A bioreactor's stirrer is driven by magnets through a closed cap. This part carries the stirrer's bearings, the cap and the lift-off motor. Heights are above the headplate's top.

- Headplate: 12 mm thick, central M24 × 1.5 thread right through, in a 29 mm seat with a 24 × 2 mm O-ring. Port fittings 23 mm high stand 29 mm off-axis.
- Shaft: 10 mm. Lip seal 25 × 7 mm at 16 mm; bearings 30 × 9 mm at 24 and 73 mm.
- Cap: 66 mm across, seated at 86 mm, with a 29.9 mm spigot, a 30 × 2 mm O-ring and four M4 threads at 27 mm radius.
- Motor: 15 N. A ledge in its sleeve, 67.5 mm inside, stands at 86 mm outside the cap. Below the ledge a skirt, 70.6 mm inside, drops over this part; its slot takes a 4 mm pin at 79 mm against 0.23 N m.
- Culture below the seal, 0.7 bar, steam at 121 °C.
- 300 a year.

Both bearings and the lip seal must share one axis, so their seats are bored from above in one chucking: 30 mm down to a ledge at 24 mm, then 25 mm. The part is turned from 316L, because culture can splash its lower end, and electropolished.

Below, an M24 spigot 11 mm long ends under a 44 mm collar, which covers the O-ring's seat. Above, a 70 mm shoulder leaves 1.5 mm of flat outside the cap, and the motor's ledge stands on the outer 0.75 mm. A recess 1.6 mm deep squeezes the cap's O-ring by 20%. Cap screws enter from below, beside the slimmer barrel.

The motor's pin is pressed into the shoulder midway between two screws. It bears 0.23 / 0.035 = 6.6 N.

A pin spanner tightens the housing. Its hole is 3 mm deep plus the drill's point, and would break through the barrel's 3.5 mm wall, so it sits in a 42 mm band with 6 mm of wall. The cap screws' heads hang 4 mm below the shoulder, to 69 mm. With the hole at 68 mm the spanner's 4 mm pin would already reach 70 mm, and the spanner would go on only with the cap screws out. So the hole is centred at 65 mm, and the band runs down to 60 mm: the pin reaches 67 mm, and a spanner up to 8 mm thick passes under the heads.

CAD program (CadQuery, mm):

```python
"""Screwed housing."""

from math import radians, tan
import cadquery as cq

M24F = (24, 1.5)
BARREL_D, SHOULDER_D, SHOULDER_Z, SHOULDER_T = 37, 70, 86, 13
CAP_SCREW_R = 27
FOOT_COLLAR_D = 44
FOOT_COLLAR_H = 18
BEARING_ZS = (24, 73)
BEARING_D = 30
LIP_SEAL_D = 25
LIP_SEAL_Z = 16
KEY_ANGLE = 65
KEY_DROP = 7


def drill(r, angle, z, d, depth):
    """A drill with a 118 degree point, going in towards the z axis from radius r."""
    return (
        cq.Workplane("XY", origin=(r, 0, z))
        .polyline([(0, 0), (0, d / 2), (-depth, d / 2), (-depth - d / 2 / tan(radians(59)), 0)])
        .close()
        .revolve(360, (0, 0, 0), (1, 0, 0))
        .rotate((0, 0, 0), (0, 0, 1), angle)
    )


CAP_ANGLES = (20, 110, 200, 290)

SPIGOT = 11
d, pitch = M24F
root = round(d - 1.4 * pitch, 1)
thread_chamfer = 0.7 * pitch

under = SHOULDER_Z - SHOULDER_T

# Corners (diameter, z)
profile = [
    # threaded end, with its chamfer, and its relief under the collar
    (16, -SPIGOT),
    (d - 2 * thread_chamfer, -SPIGOT),
    (d, -SPIGOT + thread_chamfer),
    (d, -2),
    (root, -2),
    (root, 0),
    # foot collar
    (FOOT_COLLAR_D - 2 * 0.5, 0),
    (FOOT_COLLAR_D, 0.5),
    (FOOT_COLLAR_D, FOOT_COLLAR_H - 1.5),
    (FOOT_COLLAR_D - 2 * 1.5, FOOT_COLLAR_H),
    # barrel and shoulder
    (BARREL_D, FOOT_COLLAR_H),
    (BARREL_D, 60),
    (42, 60),
    (42, under),
    (SHOULDER_D, under),
    (SHOULDER_D, SHOULDER_Z - 0.5),
    (SHOULDER_D - 2 * 0.5, SHOULDER_Z),
    # bore
    (35, SHOULDER_Z),
    (35, SHOULDER_Z - 1.6),
    (BEARING_D, SHOULDER_Z - 1.6),
    (BEARING_D, BEARING_ZS[0]),
    (LIP_SEAL_D, BEARING_ZS[0]),
    (LIP_SEAL_D, LIP_SEAL_Z),
    (16, LIP_SEAL_Z),
]

body = (
    cq.Workplane("XZ")
    .polyline([(diameter / 2, z) for diameter, z in profile])
    .close()
    .revolve(360, (0, 0, 0), (0, 1, 0))
)

# Cap screw holes through the shoulder
body = (
    body.copyWorkplane(cq.Workplane("XY", origin=(0, 0, SHOULDER_Z)))
    .polarArray(CAP_SCREW_R, CAP_ANGLES[0], 360, len(CAP_ANGLES))
    .hole(4.5)
)

# Reamed key hole in the rim of the shoulder
body = body.cut(drill(SHOULDER_D / 2, KEY_ANGLE, SHOULDER_Z - KEY_DROP, 3.97, 8))

body = body.cut(drill(42 / 2, KEY_ANGLE, 65, 4, 3))  # for a pin spanner DIN 1810 B, which passes under the cap screws' heads

result = body
```
